- Closes the outer end of an auger's idle bearing. It comes off when the bearing is changed.
- Seat: a rubber gasket, 118 mm outside and 62 mm bore, 1.6 mm thick when squeezed, on the housing's flat face.
- Bolts: four M8 on a 98 mm circle; they also hold the housing to the hood.
- The shaft's end turns 0.5 mm below the housing's face and must never touch.
- Pressure: 2 bar of water from outside, at 20 m depth.
- Outside lies open sludge with stones. Every millimetre here adds to the robot's width.
- 60 a year.

Nothing has to pass through the cover, so a flat disc will do: 118 mm across like its seat, with four 9 mm holes. I laser-cut it from S235 plate, tumble off the sharp edges and paint it.

Thickness is the only real choice, and width argues for a thin one. I try 2.28 mm and treat the disc as held only at the bolt circle, 49 mm from its centre. At 0.196 MPa the stress is 1.24 x 0.196 x (49/2.28)² = 112 MPa, about half of the steel's yield.

The middle then bends in by about 0.3 mm. The shaft's end is 0.5 + 1.6 = 2.1 mm away, so under water pressure alone it runs free.

For the stones, 2.28 mm is too thin. One that is caught between the disc and a wall as the 400 kg robot turns can press on the middle with, say, 2 kN, half the robot's weight. On a patch 10 mm across that gives 3 x 2000/(2π x 2.28²) x (1 + 1.3 x ln(49/5)) = 729 MPa, three times the yield, and dents the disc toward the turning shaft. So I make it 4.76 mm: stone and water together then give 167 + 26 = 193 MPa, under the yield of 235 MPa, for 2.5 mm more width. They bend the middle in by 0.12 + 0.03 = 0.15 mm, so the shaft's end still runs free. The disc then needs neither a dish nor a rib.

CAD program (CadQuery, mm):

```python
"""Bearing cap."""

import cadquery as cq

CLEAR = {4: 4.5, 5: 5.5, 6: 6.6, 8: 9, 10: 11, 12: 13.5, 16: 17.5}
HOUSING_FLANGE = 118
HOUSING_CIRCLE = 98
CAP_T = 4.76  # bears a stone that presses on the middle with 2 kN

result = (
    cq.Workplane("XY")
    .circle(HOUSING_FLANGE / 2)
    .polarArray(HOUSING_CIRCLE / 2, 45, 360, 4)
    .circle(CLEAR[8] / 2)
    .extrude(CAP_T)
)
```
